- Lower beam of a gripper jaw: carries six tines under a bag, and guides a sliding side plate.
- Datum: beam's centre; x outward from the bag, y along, z up, mm.
- Levers, 25 thick, at y ±277.5: flat seats on the outer side from z −11.5 up, relieved below that, M6 threads at z ±8, a lip below.
- Tines Ø12 from below, y ±50, ±150, ±250; top ends tapped M6, with a Ø4 cross hole 14 down.
- Guide rods Ø18 along x at y ±190, in bushes of Ø20 outside, 15 long; index rod Ø18 at y 0.
- Index plunger M10x1 from above, x 5, y 0.
- Slip-sheet attachment on top: M5 at x −2 and 11, y ±211 and ±229.
- Load: 123 N at the tines' tips, 226 inward.
- Dust; 120 a year.

Once the beam is milled to size, almost all the work here is holes from three sides. Square bar isn't stocked at 34 mm, so I saw the beam from 40 mm square 6061 bar, 580 long, mill its four long sides to 34, then groove, drill, ream and tap it.

Strength doesn't set the section: the bag bends the beam with 123 × 555 / 8 = 8.5 N·m, a few N/mm². The width does more. It holds two 15 mm bushes in line for each guide rod.

Each tine sits 25 mm deep in its socket. A screw from above pulls it up, and a cross pin stops it turning. Grooves 4 mm deep lower the screw heads and leave 5 mm of metal under them.

The tines twist the beam with 28 N·m, half at each end. Two M6 screws through the beam hold each lever. The tips lie 243 mm inward of the seats, and the upper screw 19.5 mm above the seat's lower end: it takes 61.5 × 243 / 19.5, about 770 N.

CAD program (FreeCAD, mm):

```python
"""Crossbar."""

import FreeCAD as App
import Part
from FreeCAD import Vector

UP = Vector(0, 0, 1)
DOWN = Vector(0, 0, -1)
RIGHT = Vector(1, 0, 0)
BOTH = (1, -1)
LEAD_IN = 0.5
POINT = 0.3  # a drill's cone, in diameters
PITCH = {4: 0.7, 5: 0.8, 6: 1, 8: 1.25, 12: 1.75}
CLEARANCE = {4: 4.5, 5: 5.5, 6: 6.6, 8: 9}
COUNTERBORE = {6: (11, 6.5), 8: (14, 8.5)}
JAW_HALF = 290
LEVER_T = 25
CROSSBAR = 34
CROSSBAR_SCREW_Z = 8
SLIP_SHEET_X, SLIP_SHEET_Y = (-2, 11), (211, 229)
TINE_D = 12
TINE_PITCH = 100
TINE_COUNT = 6
TINE_GROOVE_W, TINE_GROOVE_DEPTH = 20, 4  # across the crossbar, under each tine's screw
TINE_SOCKET, TINE_PIN_D, TINE_PIN_DOWN = 25, 4, 14
TINE_Y = [TINE_PITCH * (k - (TINE_COUNT - 1) / 2) for k in range(TINE_COUNT)]
ROD_D = 18
ROD_Y = 190
ROD_BUSH_D = 20
INDEX_FIRST = 22
PLUNGER_THREAD = (10, 1)


def drilled(d, at, way, depth, seat=()):
    """A flat-ended hole; seat is its counterbore (diameter, depth)."""
    tools = [Part.makeCylinder(d / 2, depth, at, way)]
    if seat:
        tools.append(Part.makeCylinder(seat[0] / 2, seat[1], at, way))
    return tools


def tapped(d, at, way, depth):
    """A blind thread at its major diameter, with its pilot hole below."""
    pilot = round(d - PITCH[d], 1)
    pilot_depth = depth + round(1.6 * PITCH[d] + 0.05, 1)
    return [
        Part.makeCylinder(d / 2, depth, at, way),
        Part.makeCylinder(pilot / 2, pilot_depth, at, way),
        Part.makeCone(pilot / 2, 0, POINT * pilot, at + way * pilot_depth, way),
    ]


def reamed(d, at, way, depth):
    """A through hole with a lead-in at its mouth."""
    return [
        Part.makeCylinder(d / 2, depth, at, way),
        Part.makeCone(d / 2 + LEAD_IN, d / 2, LEAD_IN, at, way),
    ]


LEVER_Y = JAW_HALF - LEVER_T / 2
PLUNGER_X = INDEX_FIRST - CROSSBAR / 2
TINE_PIN_Z = TINE_SOCKET - TINE_PIN_DOWN - CROSSBAR / 2
CROSSBAR_SCREWS = [(t * LEVER_Y, s * CROSSBAR_SCREW_Z) for t in BOTH for s in BOTH]


def make_crossbar():
    bar = Part.makeBox(CROSSBAR, 2 * JAW_HALF, CROSSBAR, Vector(-CROSSBAR / 2, -JAW_HALF, -CROSSBAR / 2))
    tools = []
    for y in TINE_Y:
        corner = Vector(-CROSSBAR / 2, y - TINE_GROOVE_W / 2, CROSSBAR / 2 - TINE_GROOVE_DEPTH)
        tools.append(Part.makeBox(CROSSBAR, TINE_GROOVE_W, TINE_GROOVE_DEPTH, corner))
    bar = bar.cut(tools)

    holes = []
    for t in BOTH:
        holes += reamed(ROD_BUSH_D, Vector(-CROSSBAR / 2, t * ROD_Y, 0), RIGHT, CROSSBAR)
    holes += drilled(ROD_D + 0.5, Vector(-CROSSBAR / 2, 0, 0), RIGHT, CROSSBAR)
    for y, z in CROSSBAR_SCREWS:
        holes += drilled(CLEARANCE[6], Vector(-CROSSBAR / 2, y, z), RIGHT, CROSSBAR, seat=COUNTERBORE[6])
    for y in TINE_Y:
        holes += drilled(TINE_PIN_D, Vector(-CROSSBAR / 2, y, TINE_PIN_Z), RIGHT, CROSSBAR)
        holes += drilled(CLEARANCE[6], Vector(0, y, -CROSSBAR / 2), UP, CROSSBAR, seat=(TINE_D + 0.1, TINE_SOCKET))
    for t in BOTH:
        for x in SLIP_SHEET_X:
            for y in SLIP_SHEET_Y:
                holes += tapped(5, Vector(x, t * y, CROSSBAR / 2), DOWN, 10)
    holes += drilled(PLUNGER_THREAD[0], Vector(PLUNGER_X, 0, CROSSBAR / 2), DOWN, CROSSBAR / 2 - 6)
    return bar.cut(holes).removeSplitter()


result = make_crossbar()
Part.show(result)
```
